A bench tool for 300 mm wafers needs a cross beam at its deck end that ties two side beams, the bed and a deck bar together and stands on two of the tool's four feet. From the middle of its length and its underside, the side beams (40 wide, 80 high, flush with its ends) butt on its inner face at 205 mm either side and bring M6 screws at 193 mm, 20 and 60 mm up; the bed (160 x 40 mm, flush below) brings two at 72 mm either side, 20 mm up, and the deck bar two at 110 mm, 60 mm up. The bed loads it with about 220 N between 20 mm stick-on feet at 185 mm either side, a cover strip for an 8 mm groove snaps into its top, 80 x 40 mm caps with pegs for 6.8 mm bores close its ends, and 20 a year are wiped with isopropanol in clean rooms.

Eight M6 screws arrive at one face, at only two heights. A grooved profile takes them all on slot nuts, so I saw 450 mm of 80 x 40 extrusion in 6063-T6 and drill nothing. At 20 a year, a stock section needs no die.

The inner face has two grooves, 20 and 60 mm up, each 8.4 mm wide at the mouth, between lips 4.5 mm thick. The nuts slide along them, so the joints can be set on a flat table before they are tightened. A third groove, in the top, holds the cover strip. The outer face and the underside are closed by a 2 mm skin, which wipes clean and gives the feet a flat seat.

The profile's 6.8 mm core bores take the pegs of the end caps.

Bending is slight. Half the bed's load, 110 N, acts 113 mm from a foot: 12.4 N·m. The outer skin alone, with 2 x 80²/6 = 2,130 mm³, would carry that at 6 MPa.

CAD program (CadQuery, mm):

```python
"""Front beam. The origin is the centre of one end face: z runs along the beam, y up (underside at -40), x toward the inner face."""

import cadquery as cq

TAP_DRILL = {2.5: 2.05, 3: 2.5, 4: 3.3, 5: 4.2, 6: 5, 8: 6.8, 10: 9}
WIDTH = 450
CELL, EDGE_R, SKIN = 40, 0.8, 2
HALF_CELL = CELL / 2
GROOVE, LIP = 8.4, 4.5
GROOVE_INSIDE, GROOVE_KNEE, GROOVE_FLOOR, GROOVE_DEPTH = 18, 8.5, 10, 13
CORNER_VOID = 7


def profile(length, columns=1, rows=1, open_faces=(0, 90)):
    """A profile of 40 mm cells. Grooves are open on the faces at these angles from +x, and skinned over on the others."""
    cells = [(CELL * (i - (columns - 1) / 2), CELL * (j - (rows - 1) / 2)) for i in range(columns) for j in range(rows)]
    floor, knee, side = HALF_CELL - GROOVE_DEPTH, HALF_CELL - GROOVE_KNEE, GROOVE_INSIDE / 2
    body = (
        cq.Workplane("XY")
        .rect(columns * CELL, rows * CELL)
        .extrude(length)
        .edges("|Z")
        .fillet(EDGE_R)
    )
    bores = cq.Workplane("XY").pushPoints(cells).circle(TAP_DRILL[8] / 2).extrude(length)
    voids = (
        cq.Workplane("XY")
        .rarray(columns * CELL - 2 * SKIN - CORNER_VOID, rows * CELL - 2 * SKIN - CORNER_VOID, 2, 2)
        .rect(CORNER_VOID, CORNER_VOID)
        .extrude(length)
    )
    body = body.cut(bores).cut(voids)
    for x, y in cells:
        for angle, dx, dy in ((0, CELL, 0), (90, 0, CELL), (180, -CELL, 0), (270, 0, -CELL)):
            if (x + dx, y + dy) in cells:
                web = HALF_CELL - side
                half = [(floor, GROOVE_FLOOR / 2), (web, side), (web, HALF_CELL - SKIN), (HALF_CELL, HALF_CELL - SKIN)]
            else:
                mouth = HALF_CELL if angle in open_faces else HALF_CELL - SKIN
                half = [(floor, GROOVE_FLOOR / 2), (knee, side), (HALF_CELL - LIP, side), (HALF_CELL - LIP, GROOVE / 2), (mouth, GROOVE / 2)]
            groove = (
                cq.Workplane("XY")
                .polyline([(u, -v) for u, v in half] + half[::-1])
                .close()
                .extrude(length)
                .rotate((0, 0, 0), (0, 0, 1), angle)
                .translate((x, y, 0))
            )
            body = body.cut(groove)
    return body


result = profile(WIDTH, rows=2)
```
